An air-pressure sensor on a quadcopter's circuit board reads height, and gusts from the rotors and daylight both upset it. It needs a cover that shields it from them but still lets slow pressure changes through. The sensor is about 2 x 2.5 mm and 1 mm tall. From its middle, the board's edge is 4 mm to one side, a connector begins 4.7 mm ahead, and a locating pin begins 5.8 mm behind. Toward that edge the craft's sloping cover comes down to about 2.5 mm above the board at 2.2 mm from the sensor's middle, and to about 0.8 mm at the edge itself; it may press lightly on what lies under it. 300,000 a year.

Dark grey open-cell foam does both jobs: its pores slow a gust, yet pass a steady change of pressure, and its dark colour soaks up the light that a pale foam would let through. A moulded cap would need its own vents and would still let draughts in through them.

I cut it from 3 mm sheet with a steel-rule die, as a plain 4.4 x 6 mm pad. The length leaves about 1.7 mm beyond the sensor at each end for glue, so none needs to come near the sensor's port. The pad stays clear of the connector ahead and the pin behind, and inside the board's edge. Where the sloping cover comes lowest it squeezes the pad's outer edge by about 0.5 mm, which soft foam takes. The corners are rounded to 1 mm.

The part in CadQuery (millimetres):

```python
"""Barometer foam."""

import cadquery as cq

WALL = 1
BAROMETER_FOAM = (4.4, 6, 3)
size = BAROMETER_FOAM

foam = cq.Workplane("XY").box(*size, centered=(True, True, False)).edges("|Z").fillet(WALL)

result = foam
```
